A forklift's mast leans forward under load. Two slanting struts hold it back, and I need the long middle member of such a strut: two per truck, 80 a year.

The strut's pins are 3,188 mm apart, and it leans 15° from upright. At each end an adjustable eye with an M20 stem takes up 212 mm from the pin to your member, which must offer a flat, square end for a 60 × 60 mm end plate. About 560 mm up from the lower pin, a clamp with two flat jaws 60 mm apart grips the member; it must not turn there or be crushed.

The strut pulls with up to 26 kN. Hard braking can reverse the force, so let it stand the same in compression. It is in full view, indoors and dry.

Flat jaws 60 mm apart and a square end plate point to a square tube of 60 mm. It cannot turn in the clamp, and it comes from stock, so sawing to length is the only cut. The length is 3,188 − 2 × 212 = 2,764 mm.

Pull is no problem. With a 4 mm wall and rounded corners the section is 868 mm², so 26 kN gives 30 MPa, and S235 is enough. Compression over such a length matters more. The tube's second moment is 448,000 mm⁴; if it ran the whole 3,188 mm from pin to pin, it would buckle at about 91 kN. But the eyes' M20 stems are far more slender, with 4,030 mm⁴ at the root of the thread. Less 20 mm of end plate and 18 mm of lock nut, 212 − 38 = 174 mm of each stands free, which leaves 1,420 mm of stiff strut on either side of the middle. With k = √(F/EI) for stem and tube, the strut buckles when tan(174 k_stem) × tan(1,420 k_tube) = k_stem/k_tube. That is at about 54 kN, still 2.1 times the load.

The tube has no holes. The end plates are welded on and carry the eyes, and the clamp holds by friction, so nothing weakens the section and the clamp can be set at the right height on assembly. It is powder-coated with its ends.

The part in CadQuery (millimetres):

```python
"""Brace."""

import math
import cadquery as cq

MAST_FACE = 1650
BRACE_FOOT = 760
BRACE_TILT = 15
BRACE_TUBE = 60
BRACE_EYE = 212
BRACE_LUG_H = 65
BRACE_SPAN = (MAST_FACE - BRACE_LUG_H - BRACE_FOOT) / math.sin(math.radians(BRACE_TILT))
BRACE_LENGTH = round(BRACE_SPAN - 2 * BRACE_EYE)
width = BRACE_TUBE
wall = 4
length = BRACE_LENGTH

bore = (
    cq.Workplane("XY")
    .rect(width - 2 * wall, width - 2 * wall)
    .extrude(length)
    .edges("|Z")
    .fillet(0.5 * wall)
)

tube = (
    cq.Workplane("XY")
    .rect(width, width)
    .extrude(length)
    .edges("|Z")
    .fillet(1.5 * wall)
    .cut(bore)
)

result = tube
```
